- Two of these stiffen the battery hatch of a small drone and keep it centred over its bay.
- The hatch is a 1 mm ASA sheet, curved lengthwise to a 570 mm radius on its underside, with the crown at station 52 mm. It is held at stations 8 and 157, and is 69 mm wide near the middle.
- A 120 g camera may ride on the crown: 6 N in a 5 g turn.
- The bay's side wall is 27.8 mm from the centreline at station 146, and further out behind that.
- The battery and its straps reach 25.5 mm from the centreline and, at station 135, come within 7 mm of the hatch.
- Sun, and 60 °C in a parked car.
- 600 a year.

In front, the battery's straps come close under the hatch, with 2.3 mm between them and the bay wall. A thin blade on edge stands clear of the straps there, and near enough to the wall to guide the hatch. Cut from 1 mm ASA, the hatch's own material, it glues well and expands with the sheet.

The upper edge is cut to the hatch's 570 mm curve and holds the sheet to it. The blade runs from station 20 to 146 and is 5 mm deep. Two blades give 2 × 1 × 5³ / 12 = 21 mm⁴, against 69 × 1³ / 12 = 5.8 mm⁴ for the bare sheet, even before the glued joint makes them work together.

Set with its outer face 27 mm from the centreline, each blade passes the wall by 0.8 mm at its front end. That is close enough to centre the hatch as it goes on. The ends slope, by 4 mm at the rear and 10 mm at the front.

The model, in CadQuery:

```python
"""Hatch rib. It lies on its side: x is the station, y the height in the aircraft, and z the blade's thickness."""

from math import sqrt
import cadquery as cq

HATCH_T = 1
CROWN_Y, CROWN_Z, CROWN_R = 52, 75.5, 570  # the front hatch's underside
HATCH_RIB_Y = (20, 146)
HATCH_RIB_H = 5


def crown(y):
    """Height of the front hatch's underside."""
    return CROWN_Z - CROWN_R + sqrt(CROWN_R**2 - (y - CROWN_Y) ** 2)


(a, b), middle = HATCH_RIB_Y, sum(HATCH_RIB_Y) / 2
upper = [(y, crown(y)) for y in (a, middle, b)]
lower = [(y, crown(y) - HATCH_RIB_H) for y in (a + 4, middle, b - 10)]

result = (
    cq.Workplane("XY")
    .moveTo(*upper[0])
    .threePointArc(upper[1], upper[2])
    .lineTo(*lower[2])
    .threePointArc(lower[1], lower[0])
    .close()
    .extrude(HATCH_T)
)
```
